A levitated rotor is held in height by two electromagnets, one on each side of a steel thrust disc 70 mm across; this is the iron body of one. Take the face toward the disc as datum, with a gap of 0.5 mm. The coil is a ring of 62.5 mm outside, 37.5 mm inside and 7.5 mm high, with two sleeved leads that must leave sideways. An 18 mm shaft part turns in the centre, and one of the two bodies also takes a pressed bush of 22.025 mm there. Four M4 screws on an 81 mm circle pass through. The pull is 31 N steady and 78 N for a moment, in vacuum, within a 102 mm bore. Each pump has two, so 800 are made a year.

The body must carry flux and stand bare in vacuum, so ferritic 430 suits: it is magnetic and needs no plating. It is all rings, and I turn it.

A groove 13 mm wide and 8 mm deep takes the coil with 0.25 mm at each side. The 22 mm bore clears the shaft by 2 mm. Inside the groove the pole face is about 700 mm², and outside it the 70 mm disc covers nearly the same, so neither pole chokes the other. For 78 N the gap needs √(78 × μ0 / 0.0007) = 0.37 T. The floor behind the groove is 3 mm thick and sees about twice that, well short of saturation.

The outside is 90 mm, which leaves metal round the four clearance holes. A 4 mm hole enters from the side at the groove's floor. The leads go in ahead of the coil there and are not pinched beside it.

The model, in CadQuery:

```python
"""Axial yoke, lying on its back: z = 0 is the face away from the disc, and the datum face toward the disc is at z = 11."""

import cadquery as cq

EDGE = 0.5
REAR = 90
YOKE_D, YOKE_BORE, YOKE_T, YOKE_CIRCLE = 90, 22, 11, 81
LEAD_HOLE_D, LEAD_HOLE_H = 4, 3.5  # at the groove's floor, so that the leads go ahead of the coil and are not pinched beside it
POT_D, POT_W, POT_DEEP = 50, 13, 8  # 31 N steady; from the far stop 78 N for a moment, where the rotor lifts off with 45 N
CLEAR = {3: 3.4, 4: 4.5, 5: 5.3, 6: 6.6, 8: 9}  # clearance holes for screws

yoke = (
    cq.Workplane("XY")
    .circle(YOKE_D / 2)
    .circle(YOKE_BORE / 2)
    .extrude(YOKE_T)
    .faces("<Z")
    .edges()
    .chamfer(EDGE)
    .faces(">Z")
    .edges(cq.selectors.RadiusNthSelector(-1))
    .chamfer(EDGE)
)

yoke = (
    yoke.faces(">Z")
    .workplane(origin=(0, 0, YOKE_T))
    .circle((POT_D + POT_W) / 2)
    .circle((POT_D - POT_W) / 2)
    .cutBlind(-POT_DEEP)
    .polarArray(YOKE_CIRCLE / 2, 45, 360, 4)
    .hole(CLEAR[4])
)

lead_hole = (  # ends in the drill's point
    cq.Workplane("XZ", origin=(0, 0, LEAD_HOLE_H))
    .polyline([
        (POT_D / 2 - 0.3 * LEAD_HOLE_D, 0),
        (POT_D / 2, LEAD_HOLE_D / 2),
        (POT_D / 2 + POT_D, LEAD_HOLE_D / 2),
        (POT_D / 2 + POT_D, 0),
    ])
    .close()
    .revolve(360, (0, 0), (1, 0))
    .rotate((0, 0, 0), (0, 0, 1), REAR)
)

result = yoke.cut(lead_hole)
```
